- Links the output shaft of a steering servo to its position sensor. Any play here becomes steering error.
- Pocket in the plastic output shaft, open downward: 6.9 mm round with two flats 6.1 mm apart, 2.4 mm deep. A hollow of 5.4 mm goes on above it.
- A bearing's inner ring, which stands still, lies 0.3 mm below the pocket's mouth.
- Sensor shaft: 4 mm brass with two flats 2.6 mm apart, at right angles to the pocket's flats. It enters from below and reaches the pocket's upper end; the flats are 2.8 mm long.
- The sensor hangs loose until this part has centred it.
- Load: only the sensor's own friction, over 180° of travel.
- One per servo, 50,000 a year.

Play matters here and strength hardly does. Fits without play normally need tight tolerances on three parts; small crush ribs avoid that.

The disc is 7.0 mm round, pressed into the 6.9 mm pocket. Four ribs on its outer flats measure 6.2 mm across, 0.1 mm over the pocket. Four more in the slot leave 2.5 mm for the 2.6 mm shaft. The ribs deform as the parts go together and take up the scatter in size, so the sensor is centred and follows without lost motion.

Acetal suits this: it is springy, slides in easily and hardly swells in damp. The part is injection moulded, with the slot on a blade of the core.

It is 2.4 mm high, flush with the pocket's mouth, and so keeps 0.3 mm from the standing ring. A 0.25 mm chamfer round the top leads it in.

CAD program (build123d, mm):

```python
"""Coupler."""

from build123d import *

LEAD_IN = 0.3
SEAT_PLAY, CRUSH = 0.1, 0.1  # play at the outer flats and between slot and shaft; squeeze at the ribs
POT_SHAFT_D = 4
POT_FLATS = 2.6
COUPLER_D, COUPLER_W, COUPLER_H, COUPLER_RIB_R, COUPLER_RIB_PITCH = 7, 6, 2.4, 0.5, 2


def above(z, x=0):
    """A sketch plane that looks up."""
    return Plane((x, 0, z), x_dir=(1, 0, 0), z_dir=(0, 0, 1))


def flatted(plane, d, flats, turn=0):
    """A round with two flats, which lie along the angle turn."""
    with BuildSketch(plane) as sketch:
        Circle(d / 2)
        Rectangle(2 * d, flats, rotation=turn, mode=Mode.INTERSECT)
    return sketch.sketch


over_ribs = COUPLER_W + SEAT_PLAY + CRUSH
with BuildPart() as coupler:
    extrude(flatted(above(0), COUPLER_D + CRUSH, over_ribs + CRUSH, 90), COUPLER_H)
    chamfer(coupler.edges().group_by(Axis.Z)[-1], LEAD_IN)
    with BuildSketch():
        add(flatted(Plane.XY, COUPLER_D, COUPLER_W, 90))
        with GridLocations(over_ribs - 2 * COUPLER_RIB_R, COUPLER_RIB_PITCH, 2, 2):
            Circle(COUPLER_RIB_R)
        add(flatted(Plane.XY, POT_SHAFT_D + SEAT_PLAY, POT_FLATS + SEAT_PLAY), mode=Mode.SUBTRACT)
        with GridLocations(COUPLER_RIB_PITCH, POT_FLATS - CRUSH + 2 * COUPLER_RIB_R, 2, 2):
            Circle(COUPLER_RIB_R)
    extrude(amount=COUPLER_H, mode=Mode.INTERSECT)

result = coupler.part
```
